Design the floor under the battery of a tracked field robot, which keeps stones and mud off the pack from below. It lies on two cross members, each 60 mm wide, with centres 260 mm before and behind the middle of the battery; their top faces are the datum. The battery is 350 mm wide, 490 mm long and weighs 48 kg. Its 5 mm feet are flush with its flat underside, and are held by four M10 bolts at 120 mm either side of the centreline, over the cross members' centres, and the bolts pass through the floor into threads below. Frame rails stand on both sides with 370 mm between them. Bumps reach 3 g, and the floor should be able to carry the pack between the members. Rain and washing water get in. The yearly need is 40.

At 3 g the pack weighs 1.4 kN over a clear span of 460 mm, a moment of 81 N m. A flat 2 mm sheet of this width would see over 330 MPa and yield. Folding up both long edges to 45 mm makes it a channel, and the stress drops to about 33 MPa. So I use 2 mm S235, laser-cut, with two 90° bends of 3 mm radius.

Inside, the channel is 358 mm wide, which leaves the battery 4 mm a side; outside it is 362 mm and drops between the rails. It is 580 mm long, so it covers both cross members fully, and the battery's own bolts clamp it through four 11 mm holes. The ends stay open, and the water beside the pack runs out there. The pack lies flat over the two 12 mm holes on the centreline, 150 mm from the middle, so they only let out what creeps under it. It is powder coated after folding.

The part in CadQuery (millimetres):

```python
"""Battery tray. The belly plate under the battery, with two drains.

It is drawn on its side: x runs along the robot from the middle of the battery, z runs across from 0 to 362, and -y is up.
The underside, which lies on the cross members, is at y = 45.
"""

import cadquery as cq

THIN = 2
CLEAR = {3: 3.4, 4: 4.5, 5: 5.5, 6: 6.6, 8: 9, 10: 11, 12: 13, 16: 17}
CROSS, CROSS_Y = 60, (15, 535, 990)
BATTERY, BATTERY_Y = (350, 490, 250), (CROSS_Y[0] + CROSS_Y[1]) / 2
BATTERY_BOLTS = [(x, y - BATTERY_Y) for x in (-120, 120) for y in CROSS_Y[:2]]

BEND = 3  # inside radius
LENGTH = CROSS_Y[1] - CROSS_Y[0] + CROSS
HEIGHT = 40 + BEND + THIN
WIDTH = BATTERY[0] + 2 + 2 * (BEND + THIN)

inside = (
    cq.Workplane("XY", origin=(0, 0, THIN))
    .box(LENGTH, HEIGHT - THIN, WIDTH - 2 * THIN, centered=(True, False, False))
    .edges("|X and >Y")
    .fillet(BEND)
)

tray = (
    cq.Workplane("XY")
    .box(LENGTH, HEIGHT, WIDTH, centered=(True, False, False))
    .edges("|X and >Y")
    .fillet(BEND + THIN)
    .cut(inside)
    # free corners of the two flanges
    .edges("|Z and <Y")
    .fillet(4)
)

# battery bolts and drains, through the floor
result = (
    tray.copyWorkplane(cq.Workplane("XZ", origin=(0, 0, WIDTH / 2)))
    .pushPoints([(y, x) for x, y in BATTERY_BOLTS])
    .hole(CLEAR[10])
    .copyWorkplane(cq.Workplane("XZ", origin=(0, 0, WIDTH / 2)))
    .pushPoints([(-150, 0), (150, 0)])
    .hole(12)
)
```
